A rocking frame in a stamp's print head must be returned by a spring that gives at least 85 N·mm at home and no more than 150 after 45 degrees of travel. The spring surrounds a 12 mm spacer in a gap 5.1 mm long between a fixed cheek and the frame; two 3 mm dowels reach 1.3 mm into the gap from the cheek, at x ±5, y −8 mm from the axis. Its ends bear on 2 mm pins, one on the cheek at x −9, y −9, the other on the frame at x 9, y −9, and must push them apart; the frame's pin moves toward the other as it travels. Expect 100,000 cycles, light oil and 500 springs a year.

A torsion coil fits the ring-shaped gap and works directly about the axis. It is wound from 1 mm spring wire, free, to 3.25 turns on a mean radius of 7.6 mm; the wind at fitting draws it in to 7.1 mm. Wound to 7.1 mm free, it would bind on the spacer before 45 degrees. Its fitted outside, at 7.6 mm, passes inside the dowels, which begin at 7.9 mm.

Fitted, it has about 3.5 turns and takes up 4.8 mm of the gap. The rate is 206,000 × 1⁴ / (64 × 14.2 × 3.6) = 63 N·mm/rad. With 85 degrees of wind at fitting it gives 93 N·mm at home and about 140 at 45 degrees. The coil tightens as it winds, but still clears the spacer by about 0.3 mm all round.

Both legs are straight, 11 mm long, and run 1.6 mm past the middle of their pins. The fixed leg passes between its pin and a dowel, with 0.4 mm to spare. The stress reaches 32 × 140 / π = 1,430 MPa, high for this wire, so life has to be proved by test.

The part in CadQuery (millimetres):

```python
"""Swing spring, which returns the frame, drawn as fitted and not as wound.

The z axis is the frame's axis. z = 0 is the middle of the fixed leg's wire, 0.6 mm off the cheek, and z rises toward the frame.
"""

from math import asin, atan2, cos, degrees, hypot, radians, sin, sqrt
import cadquery as cq

ANCHOR_D = 2
CARRIER_ANCHOR = (-9, -9)
SWING_ANCHOR = (9, -9)


def polar(r, angle):
    return r * cos(radians(angle)), r * sin(radians(angle))


def leg_to(x, y, offset):
    """Direction and length of a spring's leg that bears beside the point x, y."""
    return degrees(atan2(y, x) + asin(offset / hypot(x, y))), round(sqrt(x * x + y * y - offset ** 2) + 1.5)


SWING_WIRE = 1
SWING_COIL_R = 7.1
SWING_LEG = SWING_COIL_R + (SWING_WIRE + ANCHOR_D) / 2
SWING_SPRING = (SWING_WIRE, SWING_COIL_R, 3, leg_to(*CARRIER_ANCHOR, SWING_LEG), leg_to(*SWING_ANCHOR, -SWING_LEG))
COIL_GAP = 0.1


def coil_path(wire, radius, turns, fixed, moving):
    turns += (180 + fixed[0] - moving[0]) / 360
    helix = cq.Wire.makeHelix(wire + COIL_GAP, turns * (wire + COIL_GAP), radius, lefthand=True)
    coil = helix.rotate(cq.Vector(0, 0, 0), cq.Vector(0, 0, 1), fixed[0] - 90).Edges()[0]
    start, end = coil.startPoint(), coil.endPoint()
    return cq.Wire.assembleEdges([
        cq.Edge.makeLine(start + cq.Vector(*polar(*fixed[::-1])), start),
        coil,
        cq.Edge.makeLine(end, end + cq.Vector(*polar(*moving[::-1]))),
    ])


sizes = SWING_SPRING

path = coil_path(*sizes)
result = (
    cq.Workplane(cq.Plane(origin=path.positionAt(0), normal=path.tangentAt(0)))
    .circle(sizes[0] / 2)
    .sweep(path, transition="transformed")
)
```
